This link of a six-axis welding robot swings on the shoulder and carries the elbow, 760 mm above. From the shoulder axis and the robot's middle plane (y to the left), the shoulder reducer seats at y −113 mm with a 182 mm spigot and sixteen M10 on 202; the elbow reducer at y −105 with a 130 mm spigot and sixteen M6 on 145. Both enter from the left and hold grease; peak torques are 2,900 and 1,029 N m. Buffers on the neighbouring links, at 223° and −77° round the shoulder (radii 149.5 and 170.5, y −119) and at 10° and 68° round the elbow (radius 105, y −93.5), must be met 2° beyond travels of 105° back and 155° forward, and 160° up and 86° down. Angles run from forward toward up, at zero position. There a 6 mm gauge pin must pass from each neighbouring link into this one, 147 mm straight above the shoulder axis and 128 mm straight below the elbow axis. A 19 mm harness passes between the joints, shielded from spatter. Yearly need: 1,500.

Because the load hangs to one side, the arm is twisted as well as bent, and wants a closed section. Ductile iron, sand-cast over cores, gives a box with 8 mm walls. Beside it, on the right, lies an open channel 43 mm deep for the harness, with a flat rim at y −252 for a sheet guard.

The waist is about 134 mm wide. Even if the channel's two 13 mm flanks bore the full 2,900 N m alone, they would see 2,900 N m × 67 mm / 4.1 million mm⁴ = 47 MPa.

Both reducer seats open to the left, so they are milled in one set-up and stay parallel; then they are ground. Each has an O-ring groove at its mouth and a cast grease room behind it.

Cast pads meet the buffers. Working back from the travels, their faces lie at 80° and 116° round the shoulder, and at 230° and 282° round the elbow. The mould parts at the guard's rim, and the long walls have 1° of draft.

The part in FreeCAD (millimetres):

```python
"""Lower arm."""

import FreeCAD as App
import Part
from FreeCAD import Vector
from math import acos, atan2, cos, degrees, hypot, radians, sin, tan


def polar(r, angle, at=(0, 0)):
    return at[0] + r * cos(radians(angle)), at[1] + r * sin(radians(angle))


def bolt_circle(d, count, start=0, at=(0, 0)):
    return [polar(d / 2, start + 360 * k / count, at) for k in range(count)]


def both(size):
    return -size, size


def swung(points, angle, at=(0, 0)):
    return [polar(hypot(u, v), degrees(atan2(v, u)) + angle, at) for u, v in points]


PITCH = {3: 0.5, 4: 0.7, 5: 0.8, 6: 1, 8: 1.25, 10: 1.5, 12: 1.75, 16: 2}
TAP_DRILL = {3: 2.5, 4: 3.3, 5: 4.2, 6: 5, 8: 6.8, 10: 8.5, 12: 10.2, 16: 14}
CLEAR = {3: 3.4, 4: 4.5, 5: 5.5, 6: 6.6, 8: 9, 10: 11, 12: 13.5, 16: 18}
TAP_RUN_OUT = 2.5  # pitches of drilled hole under a thread
LEAD_IN = 0.5
DRAFT, LINK_DRAFT = 1.5, 1  # degrees: on covers, bosses and pockets, and on the links' long walls
SLOPE = tan(radians(LINK_DRAFT))
GROOVE_W = 2.5
GROOVE_DEPTH = 1.6
ZERO_PIN = 6
LOWER_ARM_L = 760
BIG_RV = {"body": 182, "case_pcd": 202, "case_screw": 10}
SMALL_RV = {"body": 130, "case_pcd": 145, "case_screw": 6}
CASE_SCREWS = 16  # the screws of cases and carriers are of class 12.9
CLAMP_PITCH = 36


def clamp_holes(at, way):
    return bolt_circle(CLAMP_PITCH, 2, way + 90, at)


def clamp_seat(at, way, half=27, half_width=14, r=4):
    u, v = half_width - r, half - r
    return [(*p, r) for p in swung([(-u, -v), (u, -v), (u, v), (-u, v)], way, at)]


def case_holes(rv, at=(0, 0)):
    return bolt_circle(rv["case_pcd"], CASE_SCREWS, 180 / CASE_SCREWS, at)


LOWER_FACE = -113  # the lower arm's face at the shoulder
SHOULDER_PAD, SHOULDER_PAD_Y = (80, 116), -111  # the pad's two faces on the lower arm, and its top
SHOULDER_SPAN = (136, 184)
SHOULDER_ZERO = 147
ELBOW_AT = (0, LOWER_ARM_L)
HUB_R, TOP_HUB_R, TOP_FACE = 120, 85, -105
ARM_SIDE = [(0, 0, HUB_R), (505, 370, -500), (505, 440, -500), (*ELBOW_AT, TOP_HUB_R), (-281, 690, -200), (271, 420, 400), (271, 150, 400)]
GUARD_Y, CHANNEL_Y, ARM_WALL, ARM_RIB = -252, -209, 8, 13
ARM_FLARE = 2  # the draft makes the flanks this much wider at the guard than ARM_SIDE
ARM_REAR = [(-131, -140), (-131, 135, 300), (-165, 385, 900), (-138, 600, 200), (-112, 700, 80), (-112, 860),
            (-149, 860), (-149, 735, 100), (GUARD_Y, 560, 90), (GUARD_Y, 130, 40), (-177, 45, 60), (-177, -140)]
ARM_ROOM = [(-149, 102, 6), (-141, 140, 10), (-173, 385, 900), (-146, 600, 60), (-133, 660, 6), (-178, 660, 6), (-201, 622, 20), (-201, 102, 6)]
CORE_HOLES, CORE_HOLE_D = [(-60, 320), (-60, 470)], 46
ARM_BOSSES = [(-151, [(-88, 395), (-32, 395)]), (-139, [(-68, 548), (-22, 548)])]  # for the user's cable clips
ELBOW_PAD, ELBOW_PAD_Y, ELBOW_ZERO = (230, 282), -84, (0, -128)  # the stop pad's two faces and its top; the gauge pin's place from the elbow
ELBOW_SPAN = (89, 121)
GUARD_SCREWS = [(-117, 175), (16, 210), (-117, 350), (-7, 350), (-108, 505), (-4, 488)]
ARM_CLAMPS = [((-48, 212), 103), ((-58, 480), 85)]  # place, and the harness's direction in the face, degrees
ARM_CLAMP_Y = CHANNEL_Y - 3


def point(axis, level, u=0, v=0):
    return Vector(level, u, v) if axis == "X" else Vector(u, level, v)


def tangents(arcs):
    """Where the straight runs leave and meet the arcs (u, v, r), which go round anticlockwise; r < 0 is hollow, r = 0 a corner."""
    runs = []
    for (u, v, r), (u2, v2, r2) in zip(arcs, arcs[1:] + arcs[:1]):
        normal = degrees(atan2(v2 - v, u2 - u) - acos((r - r2) / hypot(u2 - u, v2 - v)))
        runs.append((polar(r, normal, (u, v)), polar(r2, normal, (u2, v2)), normal))
    return runs


def contour(arcs, axis, level):
    """The wire of these arcs and the tangents between them."""
    runs = tangents(arcs)
    edges = []
    for (u, v, r), (_, start, before), (end, onward, after) in zip(arcs, runs[-1:] + runs, runs):
        if r:
            turn = (after - before) % 360 if r > 0 else -((before - after) % 360)
            middle = polar(r, before + turn / 2, (u, v))
            edges.append(Part.Arc(*[point(axis, level, *p) for p in (start, middle, end)]).toShape())
        edges.append(Part.LineSegment(point(axis, level, *end), point(axis, level, *onward)).toShape())
    return Part.Wire(edges)


def grown(arcs, grow):
    return [(u, v, r + grow) for u, v, r in arcs]


def shifted(arcs, at):
    return [(u + at[0], v + at[1], r) for u, v, r in arcs]


def corner_arcs(corners):
    """The arcs of a polygon whose corners are (u, v) or (u, v, radius)."""
    if sum(a[0] * b[1] - a[1] * b[0] for a, b in zip(corners, corners[1:] + corners[:1])) < 0:
        corners = corners[::-1]
    arcs = []
    for a, b, c in zip(corners[-1:] + corners, corners, corners[1:] + corners[:1]):
        come, go = degrees(atan2(b[1] - a[1], b[0] - a[0])), degrees(atan2(c[1] - b[1], c[0] - b[0]))
        turn = (go - come + 180) % 360 - 180
        r = (b[2] if turn > 0 else -b[2]) if len(b) > 2 else 0
        arcs.append((*polar(r / cos(radians(turn / 2)), come + turn / 2 + 90, b), r))
    return arcs


def rect(u0, u1, v0, v1, r=0):
    return corner_arcs([(u0, v0, r), (u1, v0, r), (u1, v1, r), (u0, v1, r)])


def pad(arcs, axis, start, end, edge=0, draft=0):
    """Extrudes a contour from one level to another; `edge` rounds the far end, and `draft` narrows it."""
    near = contour(arcs, axis, start)
    if draft:
        far = contour(grown(arcs, -abs(end - start) * tan(radians(draft))), axis, end)
        solid = Part.makeLoft([near, far], True, True)
    else:
        solid = Part.Face(near).extrude(point(axis, end - start))
    if edge:
        way = point(axis, 1)
        solid = solid.makeFillet(edge, [e for e in solid.Edges if abs(e.CenterOfMass.dot(way) - end) < 1e-4])
    return solid


def disc(d, at, start, end, draft, edge=0, seam=0):
    """A drafted round pad along y; its seam lies `seam` degrees round from x."""
    height = abs(end - start)
    solid = Part.makeCone(d / 2, d / 2 - height * tan(radians(draft)), height)
    if edge:
        solid = solid.makeFillet(edge, [e for e in solid.Edges if abs(e.CenterOfMass.z - height) < 1e-4])
    turn = App.Rotation(Vector(1, 0, 0), 90 if end < start else -90) * App.Rotation(Vector(0, 0, 1), seam)
    return solid.transformed(App.Placement(point("Y", start, *at), turn).toMatrix())


def spun(section, side, level, points):
    """Revolves a section of corners (r, z), with z out of the face, at each of several points."""
    outline = Part.makePolygon([Vector(r, 0, z) for r, z in section + section[:1]])
    cutter = Part.Face(outline).revolve(Vector(0, 0, 0), Vector(0, 0, 1), 360)
    turn = App.Rotation(Vector(1, 0, 0), 90 if side[0] == "-" else -90)
    return [cutter.transformed(App.Placement(point("Y", level, *p), turn).toMatrix()) for p in points]


ABOVE = 0.5  # of each cutter over the mouth of its hole


def bore(side, level, d, depth, at=(0, 0), fit=False):
    r = d / 2
    mouth = [(r, -LEAD_IN), (r + LEAD_IN, 0), (r + LEAD_IN, ABOVE)] if fit else [(r, ABOVE)]
    return spun([(0, ABOVE), (0, -depth), (r, -depth), *mouth], side, level, [at])


def drilled(side, level, points, d, depth):
    r = d / 2
    return spun([(0, ABOVE), (0, -depth - 0.5), (r, -depth - 0.5), (r, ABOVE)], side, level, points)


def tapped(side, level, points, d, depth):
    r, core, floor = d / 2, TAP_DRILL[d] / 2, depth + TAP_RUN_OUT * PITCH[d]
    section = [(0, ABOVE), (0, -floor - core * tan(radians(20))), (core, -floor), (core, -depth), (r, -depth), (r, ABOVE)]
    return spun(section, side, level, points)


def reamed(side, level, points, d, depth):
    r = d / 2
    section = [(0, ABOVE), (0, -depth - 1 - (r - 0.1) * tan(radians(20))), (r - 0.1, -depth - 1), (r - 0.1, -depth), (r, -depth), (r, ABOVE)]
    return spun(section, side, level, points)


def sealed_seat(side, level, d, depth, at=(0, 0)):
    """The seat of a spigot, with the groove of an O-ring round its mouth"""
    floor = level + GROOVE_DEPTH * (1 if side[0] == "-" else -1)
    return bore(side, level, d + 2 * GROOVE_W, GROOVE_DEPTH, at) + bore(side, floor, d, depth - GROOVE_DEPTH, at, True)


def stop_pad(span, faces, *tail):
    """Its two faces are radial."""
    inner, outer = span
    first, last = faces
    return corner_arcs([(*polar(inner, first), 3), (*polar(outer, first), 3), *tail, (*polar(outer, last), 3), (*polar(inner, last), 3), (*polar(inner + 3, (first + last) / 2), 40)])


def normal_y(face):
    u0, u1, v0, v1 = face.ParameterRange
    normal = face.normalAt((u0 + u1) / 2, (v0 + v1) / 2)
    return normal.y / normal.Length


def lower_arm_casting():
    """It parts at the guard's seat."""
    room = pad(grown(ARM_SIDE, ARM_FLARE - ARM_WALL), "Y", GUARD_Y - 5, -100, draft=LINK_DRAFT)
    room = room.common(pad(corner_arcs(ARM_ROOM), "X", -200, 200))

    channel = pad(grown(ARM_SIDE, ARM_FLARE - ARM_RIB), "Y", GUARD_Y - 5, CHANNEL_Y, 6, DRAFT)
    # the seams of the screw bosses lie in the walls
    islands = [disc(20, p, CHANNEL_Y, GUARD_Y - 5, DRAFT, seam=180 if p[0] < -60 else 0) for p in GUARD_SCREWS]
    islands += [pad(clamp_seat(at, way), "Y", CHANNEL_Y, ARM_CLAMP_Y) for at, way in ARM_CLAMPS]
    channel = channel.cut(islands)

    arm = pad(grown(ARM_SIDE, ARM_FLARE), "Y", GUARD_Y - 5, -100, draft=LINK_DRAFT)
    arm = arm.common(pad(corner_arcs(ARM_REAR), "X", -200, 200)).Solids[0]
    for way, r in ((1, 12), (-1, 6)):  # the long edges, toward the middle plane and away from it
        flanks = [e for f in arm.Faces if abs(normal_y(f) - SLOPE) < 1e-3 for e in f.Edges]
        arm = arm.makeFillet(r, [e for f in arm.Faces if way * normal_y(f) > 0.1 for e in f.Edges if any(e.isSame(g) for g in flanks)])

    pads = [
        disc(2 * HUB_R - 3, (0, 0), -150, LOWER_FACE + 3, LINK_DRAFT),
        disc(2 * TOP_HUB_R - 3, ELBOW_AT, -134, TOP_FACE + 3, LINK_DRAFT),
        pad(stop_pad(SHOULDER_SPAN, SHOULDER_PAD), "Y", -142, SHOULDER_PAD_Y, 1.5, LINK_DRAFT),
        pad(shifted(stop_pad(ELBOW_SPAN, ELBOW_PAD, (-28, -138, 8), (18, -139, 8)), ELBOW_AT), "Y", -142, ELBOW_PAD_Y, 1.5, LINK_DRAFT),
        pad(shifted(rect(-24, 14, -158, -130, 8), ELBOW_AT), "Y", -142, ELBOW_PAD_Y - 10, 1.5, LINK_DRAFT),
    ]
    for y, points in ARM_BOSSES:
        pads += [disc(20, p, y - 14, y, DRAFT, 2) for p in points]
    for feature in pads:
        arm = arm.fuse(feature)
    arm = arm.removeSplitter()

    arm = arm.cut(room).cut(channel)
    for p in CORE_HOLES:
        arm = arm.cut(disc(CORE_HOLE_D, p, -180, -140, LINK_DRAFT))
    arm = arm.cut(disc(172, (0, 0), LOWER_FACE + 3, -164, DRAFT, 8))  # grease rooms
    return arm.cut(disc(126, ELBOW_AT, TOP_FACE + 3, -141, DRAFT, 5))


LOWER_PLUGS = tapped("-Y", -177, [(-45, -45)], 6, 17) + tapped("-Y", -149, [(-32, LOWER_ARM_L + 38)], 6, 12)
ARM_TOOLING = drilled("-Y", CHANNEL_Y, [(x + u, z - 13) for x, z in CORE_HOLES for u in both(8)], CLEAR[6], ARM_WALL)
LOWER_ARM_CUTS = [
    *tapped("-Y", GUARD_Y, GUARD_SCREWS, 5, 11),
    *tapped("-Y", ARM_CLAMP_Y, [p for at, way in ARM_CLAMPS for p in clamp_holes(at, way)], 6, 14),
    *bore("+Y", LOWER_FACE + 3, 2 * HUB_R, 3),
    *bore("+Y", TOP_FACE + 3, 2 * TOP_HUB_R, 3, ELBOW_AT),
    *sealed_seat("+Y", LOWER_FACE, BIG_RV["body"], 24),
    *tapped("+Y", LOWER_FACE, case_holes(BIG_RV), BIG_RV["case_screw"], 21),
    *sealed_seat("+Y", TOP_FACE, SMALL_RV["body"], 18, ELBOW_AT),
    *tapped("+Y", TOP_FACE, case_holes(SMALL_RV, ELBOW_AT), SMALL_RV["case_screw"], 14),
    *[cutter for y, points in ARM_BOSSES for cutter in tapped("+Y", y, points, 6, 8)],
    *reamed("+Y", SHOULDER_PAD_Y, [(0, SHOULDER_ZERO)], ZERO_PIN, 10),
    *reamed("+Y", ELBOW_PAD_Y, swung([ELBOW_ZERO], 0, ELBOW_AT), ZERO_PIN, 10),
    *LOWER_PLUGS,
]

blank = lower_arm_casting()
result = blank.cut(ARM_TOOLING + LOWER_ARM_CUTS).removeSplitter()
Part.show(result)
```
